Standing axle of a belt's idler pulley.

- Datum: pulley's middle plane and axis (mm).
- Two ball bearings of 10 bore, from 6 to 12 out on each side; their inner rings stand still on the axle and slide on by hand.
- Loose spacers follow, up to the cheeks of a fork at 17 on each side.
- Each cheek has a seat 10.1 wide, open at the top, with a flat floor 3 below the axis; its end is a half round from 28.5 to 33.5 out. An M4 screw comes up through 9 of metal at 23 out.
- The axle must not turn or lift.
- Belt pull: 800 N across the axle, level, shared by the two bearings.
- Indoors; taken out only to change bearings.
- 300 a year, one in each table.

Each bearing passes on 400 N at 9 mm from the middle, and the cheek takes it at about 23 mm. The bending is 400 × 14 = 5.6 N m. A 10 mm round has 98 mm³ of section modulus, so the stress is 57 MPa, modest for C45 steel. The bearings' bore can therefore set the diameter, with no step anywhere.

That makes it a plain bar, 57 mm long, faced, chamfered and ground centreless to 9.99 mm so the inner rings slide on.

A flat is milled at each end, 3 mm below the axis, starting 16 mm out, just inside the cheek. It lies on the seat's floor and stops the axle turning. An M4 thread through each flat lets the screw pull the axle down. Eight millimetres of steel stand above the flat, enough for full thread.

CAD program (CadQuery, mm):

```python
"""Idler axle. It lies along z, with the pulley's middle plane at z = 0; x points up in the table."""

import cadquery as cq

SIDES = (-1, 1)
LEAD_IN = 0.5
IDLER_BEARING = (10, 22, 6, 13.8)  # 6900: bore, outside, width, inner ring
AXLE_HALF, AXLE_D = 28.5, IDLER_BEARING[0] - 0.01
AXLE_FLAT, AXLE_FLAT_FROM, AXLE_SCREW_Y = 3, 16, 23

axle = (
    cq.Workplane("XY")
    .circle(AXLE_D / 2)
    .extrude(AXLE_HALF, both=True)
    .edges("%CIRCLE")
    .chamfer(LEAD_IN)
)

flats = (  # the flats that lie in the fork
    cq.Workplane("XZ")
    .pushPoints([(-(AXLE_D + AXLE_FLAT) / 2, s * (AXLE_FLAT_FROM + AXLE_HALF) / 2) for s in SIDES])
    .rect(AXLE_D - AXLE_FLAT, AXLE_HALF - AXLE_FLAT_FROM)
    .extrude(AXLE_D, both=True)
)

screw_holes = (
    cq.Workplane("YZ")
    .pushPoints([(0, s * AXLE_SCREW_Y) for s in SIDES])
    .circle(4 / 2)
    .extrude(AXLE_D, both=True)
)

result = axle.cut(flats).cut(screw_holes)
```
